- Closes the encoder's room at the back of a servo motor and is taken off whenever the encoder or its plugs are serviced.
- Datum: the joint face on the aluminium shield behind it, and the shaft axis.
- Shield: bore 63 H8, 5.5 deep; outside 70 across, with four M3 threads, 9.3 deep, on a 74 circle at 45°, each in a rib 7.6 wide.
- Encoder: 36.5 across, standing 8.5 out of the joint. Its leads loop round it out to 25 radius and 7 out of the joint. Nothing may touch them.
- O-ring between cover and shield: 60 x 1.5, FKM, greased.
- IP65, 0 to 40 °C air, knocks in handling.
- 12,000 a year.

The cover must seal, take knocks and come off often. At 12,000 a year an A380 die casting gives the cup, the screw ears and the screw holes in one shot. Only the spigot and its O-ring groove are turned; the outside is painted.

The spigot is 62.94 mm across and 5 long, so it centres with little play and the O-ring seals on its side. Sealing does not depend on screw force. The 3.5 mm rim follows the shield's outline, ears included, and leaves an M3 x 12 screw 8.5 mm of length for the thread.

Behind the rim the cup narrows to 60 mm and stands 14 mm out of the joint in all. Its floor is 2.5 mm thick and 3 mm clear of the encoder. The side wall is about 2.3 mm, close to the floor, so the metal freezes evenly. Inside, the radius is never under 27 mm beside the leads.

The part in OpenSCAD (millimetres):

```openscad
// Encoder cover. z runs along the shaft axis; the joint face lies at z = -171.5, the spigot points to +z and the cup to -z.

$fn = 96;

SHIELD_END = -171.5;
RIM_END = -175;
COVER_END = -185.5;
DRAFT = 1.5;                    // die casting, outside and inside
CORE_DRAFT = 2.5;
LEAD_IN = 0.5;
BARREL_D = 70;
COVER_CIRCLE = 74;
EAR_D = 7.6;
BLEND_R = 2;
COVER_SEAT_D = 63;
GROOVE_H = 1.15;
GROOVE_W = 2.1;
CUP_D = 60;
CUP_EDGE = 3.5;
CUP_WALL = 2.5;
RIM_EDGE = 0.8;
CUP_BLEND = 0.6;
FLOOR_EDGE = 1.5;
COVER_PILOT_L = 5;
COVER_PILOT_BORE = 56.4;
COVER_PLAY = 0.06;
SCREW_CLEARANCE = 3.4;
ROUND_FN = 240;
ARC_STEPS = 24;
eps = 0.01;

function slope(angle) = tan(angle);

COVER_SCREWS = [45, 135, 225, 315];

tip = SHIELD_END + COVER_PILOT_L;
floor_z = COVER_END + CUP_WALL;
top_r = CUP_D / 2 - (RIM_END - COVER_END) * slope(DRAFT) / 2;
floor_r = COVER_PILOT_BORE / 2 - (tip - floor_z) * slope(CORE_DRAFT);

// Rounded corner at (r, z) between a flat and a drafted wall, from the bottom up.
// A negative radius fills the inner corner below the flat.
function corner(r, z, radius, angle) = [
    for (i = [0:ARC_STEPS])
        let (t = radius > 0 ? i : ARC_STEPS - i,
             a = -90 + (90 - angle) * t / ARC_STEPS)
        [r + radius * slope(angle) - radius / cos(angle) + radius * cos(a),
         z + radius + radius * sin(a)]
];

// The drafted edge of the rim, as (offset from the outline, z).
rim = concat(
    corner(-(SHIELD_END - RIM_END) * slope(DRAFT), RIM_END, RIM_EDGE, DRAFT),
    [[0, SHIELD_END]]
);

function rim_at(r) = [for (p = rim) [r + p[0], p[1]]];

// The outside of a spigot that stands on z = root, with its O-ring groove and lead-in, from root to tip.
function pilot_section(d, root, length) =
    let (r = d / 2, mid = root + length / 2, tip = root + length)
    [[r, root],
     [r, mid - GROOVE_W / 2],
     [r - GROOVE_H, mid - GROOVE_W / 2],
     [r - GROOVE_H, mid + GROOVE_W / 2],
     [r, mid + GROOVE_W / 2],
     [r, tip - LEAD_IN],
     [r - LEAD_IN, tip]];

// Cup, barrel and spigot in one turned piece.
module body() {
    rotate_extrude($fn = ROUND_FN)
        polygon(concat(
            [[0, COVER_END]],
            corner(top_r, COVER_END, CUP_EDGE, DRAFT),
            corner(CUP_D - top_r, RIM_END, -CUP_BLEND, DRAFT),
            rim_at(BARREL_D / 2),
            pilot_section(COVER_SEAT_D - COVER_PLAY, SHIELD_END, COVER_PILOT_L),
            [[0, tip]]
        ));
}

module ear_post() {
    rotate_extrude()
        polygon(concat([[0, RIM_END]], rim_at(EAR_D / 2), [[0, SHIELD_END]]));
}

// The hollow between ear and barrel; it widens as the rim narrows.
module blend_cutter() {
    foot_r = BLEND_R - rim[0][0];
    rotate_extrude()
        polygon(concat(
            [[0, RIM_END - eps], [foot_r, RIM_END - eps]],
            [for (p = rim) [BLEND_R - p[0], p[1]]],
            [[BLEND_R, SHIELD_END + eps], [0, SHIELD_END + eps]]
        ));
}

// Rib of a cover screw, on +x.
module ear() {
    blend_y = EAR_D / 2 + BLEND_R;
    blend_x = sqrt(pow(BARREL_D / 2 + BLEND_R, 2) - pow(blend_y, 2));

    hull()
        for (x = [COVER_CIRCLE / 2 - EAR_D, COVER_CIRCLE / 2])
            translate([x, 0, 0]) ear_post();

    difference() {
        translate([0, 0, RIM_END])
            linear_extrude(height = SHIELD_END - RIM_END)
                polygon([[0, 0], [blend_x, -blend_y], [blend_x, blend_y]]);
        for (side = [-1, 1])
            translate([blend_x, side * blend_y, 0]) blend_cutter();
    }
}

module bore() {
    rotate_extrude($fn = ROUND_FN)
        polygon(concat(
            [[0, floor_z]],
            corner(floor_r, floor_z, FLOOR_EDGE, CORE_DRAFT),
            [[COVER_PILOT_BORE / 2 + eps * slope(CORE_DRAFT), tip + eps],
             [0, tip + eps]]
        ));
}

module screw_hole() {
    depth = SHIELD_END - RIM_END;
    translate([COVER_CIRCLE / 2, 0, RIM_END - eps])
        cylinder(h = depth + 2 * eps,
                 r1 = SCREW_CLEARANCE / 2 + (depth + eps) * slope(DRAFT),
                 r2 = SCREW_CLEARANCE / 2 - eps * slope(DRAFT));
}

difference() {
    union() {
        body();
        for (a = COVER_SCREWS) rotate([0, 0, a]) ear();
    }
    bore();
    for (a = COVER_SCREWS) rotate([0, 0, a]) screw_hole();
}
```
